The robot's electronics tray hangs between the two side walls of a welded hull. Welding moves those walls a little, so the tray is made narrower, with a nominal gap of 1.5 mm at each side. Something has to fill that gap, or the screws would pull the walls inward.

At each side the tray has an upright edge, 72 mm long and 24 high. Two M4 screws, 48 mm apart and 9 mm below its top, go through the hull wall into nuts on the tray. The tray is lowered in from above, and by then the hull is too full to reach the sides of the gap.

The filler must be adjustable to each hull at assembly, and must come out again without removing the tray. It is clamped and carries no other load. Dry inside. Please plan for 40 a year.

Access is only from above, so the shim has to drop in past screws that are already started. Its two slots, 4.5 mm wide and 48 mm apart, are open at the lower edge and end a little above half height. It slides down until the slots' ends rest on the screws, and lifts out once they are loosened.

At 64 x 16 mm it stays within the tray's edge. Resting on the screws, its top lies about 1 mm below the tray's, and a thin wire hook let down past its end can lift it.

It is laser cut from 2 mm 5052 sheet, 0.5 mm over the nominal gap, and each shim is filed down to its gap at assembly. Aluminium is soft enough for that, even where weld shrinkage has drawn the walls in and more must come off. A hull that comes out wide, or a tray bent a little narrow, leaves more than 1.5 mm, and a shim of just the nominal thickness couldn't fill that: the screws would pull the walls in by the rest. This one fills gaps of up to 2 mm, and the tray keeps its width. A stack of thin foils would also adjust, but loose foils are easily dropped among the electronics.

The model, in FreeCAD:

```python
"""Tray shim."""

import FreeCAD as App
import Part
from FreeCAD import Vector

CLEAR = {2.5: 2.9, 3: 3.4, 4: 4.5, 5: 5.5, 6: 6.6, 8: 9}
TRAY_SCREWS = [(-24, 15), (24, 15)]
SHIM = (64, 16, 2)  # one each side of the tray, 0.5 over the nominal gap and filed to suit the welded hull


def make_slot(u, bottom, radius, thickness):
    left, right = Vector(u - radius, 0, 0), Vector(u + radius, 0, 0)
    low_left, low_right = Vector(u - radius, bottom, 0), Vector(u + radius, bottom, 0)
    outline = Part.Wire([
        Part.LineSegment(low_left, low_right).toShape(),
        Part.LineSegment(low_right, right).toShape(),
        Part.Arc(right, Vector(u, radius, 0), left).toShape(),
        Part.LineSegment(left, low_left).toShape(),
    ])
    return Part.Face(outline).extrude(Vector(0, 0, thickness))


def make_tray_shim():
    """Its slots drop over the tray's screws."""
    length, height, thickness = SHIM
    shim = Part.makeBox(length, height, thickness, Vector(-length / 2, -height / 2, 0))
    corners = [e for e in shim.Edges if e.BoundBox.ZLength > thickness / 2]
    shim = shim.makeFillet(1, corners)
    slots = [make_slot(u, -height, CLEAR[4] / 2, thickness) for u, _ in TRAY_SCREWS]
    return shim.cut(slots)


result = make_tray_shim()
Part.show(result)
```
